We need the upper plate of a toy rover's box-shaped head. It holds two side plates parallel, so that they trap the face plate between them.

Measure from the rear of the face plate, on the centre line. The side plates' inner faces are 50 mm apart. Each is 2.5 mm thick and has an opening 11.1 mm long and 2.6 mm high, centred 17.5 mm back. Their sloping rear edges pass 35.7 mm back at this height, and nothing should stick out behind them.

A child may lift the rover by its head, 1.7 N, and will squeeze the sides while doing so. The pieces go together by hand. The kit's screws, 2 × 6 mm with 5 mm heads, can enter from outside each side plate. Quantity: 20,000 a year, for a wooden kit used in dry rooms and in the sun.

This plate is a spacer, so its one important size is the 50 mm between its shoulders. A laser holds that easily in 2.5 mm plywood, and the sheet's thickness suits the 2.6 mm openings. The face grain runs from side to side, in line with the child's squeeze.

The front edge stays 0.2 mm behind the face plate. The side plates locate both pieces, and without that gap a small error would keep the face from going in. The rear edge is 35 mm back, just inside the sloping sides.

At the middle of each side an 11 mm tenon enters its opening. It is 2.2 mm long and ends 0.3 mm inside the side plate's outer face, so the screw head clamps the side plate against the shoulder. The screw cuts its thread in a 1.4 mm slit that runs 4.5 mm into the plate, 1 mm deeper than the screw's tip.

The part in OpenSCAD (millimetres):

```openscad
// Head top.

$fn = 96;
eps = 0.01;

ply = 2.5;  // set to the measured thickness of each batch; the side plates' openings must be cut 0.1 higher than this
butt_gap = 0.2;  // between plates that different mortises locate
tenon_h = 2.2;  // the tenon ends below the surface, so that the screw head bears on the mortised plate
tenon_lead = 0.4;
slit_w = 1.4;
slit_reach = 4.5;
head_w = 50;
top_l = 35;
top_tenon = 11;

// A tenon along +y, with chamfered end corners.
module tenon(length) {
    polygon([
        [-length / 2, -eps],
        [length / 2, -eps],
        [length / 2, tenon_h - tenon_lead],
        [length / 2 - tenon_lead, tenon_h],
        [-length / 2 + tenon_lead, tenon_h],
        [-length / 2, tenon_h - tenon_lead]
    ]);
}

// The slit for the tenon's screw, open at the tenon's end.
module slit() {
    translate([-slit_w / 2, -slit_reach])
        square([slit_w, slit_reach + tenon_h + eps]);
}

// Places its children at the middle of both sides, with +y outwards.
module at_sides() {
    for (s = [-1, 1])
        translate([s * head_w / 2, top_l / 2])
            rotate(-s * 90)
                children();
}

module top() {
    linear_extrude(height = ply)
        difference() {
            union() {
                translate([-head_w / 2, butt_gap])
                    square([head_w, top_l - butt_gap]);
                at_sides() tenon(top_tenon);
            }
            at_sides() slit();
        }
}

top();
```
